When a power supply slides into its metal bay, this contact connects the case to the bay's roof.
- It sits on the edge of a window in a 0.8 mm steel cover. Datum: the top of that edge.
- The window is 4.6 mm wide and runs 6.5 mm from the edge. In the cover on the other side is a hole 2.2 mm wide, from 1.3 to 3.0 mm behind the edge.
- The roof is 1.9 mm above the cover. On entry it slides over the contact from the cover side toward the window, and tends to drag it off the edge.
- Contact force 0.5 to 2 N; many insertions without setting.
- It must not snag when the unit is drawn out.
- Two per unit, 600,000 a year.

The contact has to conduct, spring and stay on a sheet edge, so I make it from one strip of phosphor bronze, 0.2 mm thick and 4.2 mm wide, blanked and formed on a multi-slide.

A U grips the edge. Its upper leg runs back 3 mm, folds over and returns as a ramp at 11°, so the roof meets the low end first. The crest stands 2.4 mm above the cover and is pressed down 0.5 mm. As a plain cantilever 6.5 mm long it gives 3.4 N/mm, or 1.8 N. But the roof presses 3.4 mm beyond the edge, so the leg lifts off the cover and bends too, as do fold, jaw and foot. Together they are three times as soft, 1.1 N/mm, so I expect about 0.6 N. That is barely above the 0.5 N needed, and is to be tested. The tail dips into the window, so no free end stands up to snag.

The roof's drag would pull the U off. A lance in the foot, 1.6 mm wide, is therefore bent up 25° into the cover's hole after fitting, and its tip meets the hole's edge. Bends have an inside radius of at least twice the thickness.

The model, in FreeCAD:

```python
"""Earthing finger. A U grips the front edge of its window, whose top is the origin; a lance in its foot is then staked into the cover."""

import math

import FreeCAD as App
import Part
from FreeCAD import Vector

COVER_T = 0.8
CLIP_W, CLIP_T, CLIP_LEG, CLIP_RAMP, CLIP_ANGLE = 4.2, 0.2, 3, 6.4, 11
CLIP_FOOT = 4.2
LANCE_W = 1.6
LANCE_L = 1.4
LANCE_ANGLE = 25


def strip(y, z, moves, thickness, width):
    """Bent strip whose centre line sets off along +y; moves are (length, 0) or (radius, turn in degrees)."""
    heading, h, x = 0, thickness / 2, -width / 2
    left, right = [Vector(x, y, z + h)], [Vector(x, y, z - h)]
    for size, turn in moves:
        turn = math.radians(turn)
        step = 2 * size * math.sin(abs(turn) / 4) if turn else size / 2
        # each move is walked in two halves, by way of its midpoint
        for _ in range(2):
            y += step * math.cos(heading + turn / 4)
            z += step * math.sin(heading + turn / 4)
            heading += turn / 2
            dy, dz = -h * math.sin(heading), h * math.cos(heading)
            left.append(Vector(x, y + dy, z + dz))
            right.append(Vector(x, y - dy, z - dz))

    sides = []
    for points in (left, right):
        edges = []
        for i, (_, turn) in enumerate(moves):
            start, mid, end = points[2 * i:2 * i + 3]
            curve = Part.Arc(start, mid, end) if turn else Part.LineSegment(start, end)
            edges.append(curve.toShape())
        sides.append(edges)
    tip = Part.LineSegment(left[-1], right[-1]).toShape()
    tail = Part.LineSegment(right[0], left[0]).toShape()
    outline = Part.Wire(sides[0] + [tip] + sides[1][::-1] + [tail])
    return Part.Face(outline).extrude(Vector(width, 0, 0))


staked = True

t, under = CLIP_T, -COVER_T - CLIP_T / 2
clip_moves = [
    (CLIP_FOOT, 0),  # foot
    ((COVER_T + t) / 2, 180),  # jaw
    (CLIP_LEG, 0),  # leg
    (2.5 * t, CLIP_ANGLE - 180),  # fold
    (CLIP_RAMP, 0),  # ramp
    (1, -70),  # crest
    (2.5, 0),
]
if staked:
    lance_moves = [(2.5 * t, LANCE_ANGLE), (LANCE_L, 0)]
else:
    lance_moves = [(LANCE_L + t, 0)]

window = Part.makeBox(LANCE_W + 3 * t, LANCE_L + 2.5 * t, 2 * t, Vector(-LANCE_W / 2 - 1.5 * t, -CLIP_LEG, under - t))
lance = strip(-CLIP_LEG, under, lance_moves, t, LANCE_W)
clip = strip(-CLIP_FOOT, under, clip_moves, t, CLIP_W).cut(window).fuse(lance)

result = clip.removeSplitter()
Part.show(result)
```
